A servo turntable has a square box between its base and its lid, 42 mm apart. This piece closes the front, and another closes the back. Datum: middle of the edge on the base.
- Side walls stand square to it at both ends, their outer faces at ±43 mm. Each has an ear at top and bottom, 3.5 mm long and 3.8 mm high; this wall must lock between them.
- Base, 2.7 to 3.3 mm thick: a middle slot 20.2 mm long, with round teeth of 3 mm radius at ±7 that press the wall outwards by 0.15 mm; slots 6.15 mm long at ±33.
- Lid, equally thick: a middle slot 14.4 x 3.5 mm.
- It goes in leaning out and swings upright. It props the lid and carries no drive torque.
- 300 a year.

Everything this wall joins meets it at its edges, so it is one laser-cut outline in 3 mm acrylic, 86 mm long and 42 mm high between base and lid.

Each corner is cut back 3.5 x 4 mm, which leaves a tenon 34 mm high at each end. The tenon clears each ear by 0.2 mm, so the wall seats on the base and not on the ears.

The middle foot narrows from 20 to 9 mm. Its tip passes between the teeth, and its slanted ends then ride up them as the wall goes down. The end feet are 6 mm wide and place the wall sideways with 0.15 mm of play. A 14 mm tab enters the lid. Feet and tab are 2.7 mm long, so they never stand out of the thinnest sheet.

CAD program (OpenSCAD, mm):

```openscad
// Tenon wall.

$fn = 96;

T = 3; SPREAD = 0.3;  // cast acrylic, all pieces, bought to this spread; every slot takes sheet from 2.7 to 3.3
PLAY = 0.2;  // across a tab of the thickest sheet
SLOT = T + SPREAD + PLAY;
TAB_H = T - SPREAD;  // feet and tab end inside the thinnest sheet
TAPER_W = 0.4; TAPER_L = 1.2;  // lead-in on both edges of a tab
HEIGHT = 53;
GAP = 2;  // between the crown, which is the lid, and the platter that turns above it
PLATTER_Z = HEIGHT - T;
CROWN_Z = PLATTER_Z - GAP - T;
WALL_H = CROWN_Z - T;
BOX = 86;
EAR = 4;
WALL_TAB = 14;  // into the crown
MID_FOOT = 20; MID_FOOT_TIP = 9;  // its slot is the open seam at the foot of each wall; its slanted ends ride up the teeth
END_FOOT = 6; END_FOOT_PITCH = 66;

// A tab standing on y = 0, tapered at its end.
module tab(length, height = TAB_H) {
    half = length / 2;
    polygon([[-half, 0], [half, 0], [half, height - TAPER_L], [half - TAPER_W, height],
             [TAPER_W - half, height], [-half, height - TAPER_L]]);
}

// What all walls share: three feet for the base and a tab for the crown.
module wall_outline() {
    translate([-BOX / 2, 0])
        square([BOX, WALL_H]);
    polygon([[-MID_FOOT / 2, 0], [-MID_FOOT_TIP / 2, -TAB_H], [MID_FOOT_TIP / 2, -TAB_H], [MID_FOOT / 2, 0]]);
    for (x = [-1, 1] * END_FOOT_PITCH / 2)
        translate([x, 0])
            rotate(180)
                tab(END_FOOT);
    translate([0, WALL_H])
        tab(WALL_TAB);
}

module wall() {
    linear_extrude(T)
        difference() {
            wall_outline();
            for (x = [-BOX / 2, BOX / 2], y = [0, WALL_H])
                translate([x, y])
                    square([2 * SLOT, 2 * EAR], center = true);
        }
}

wall();
```
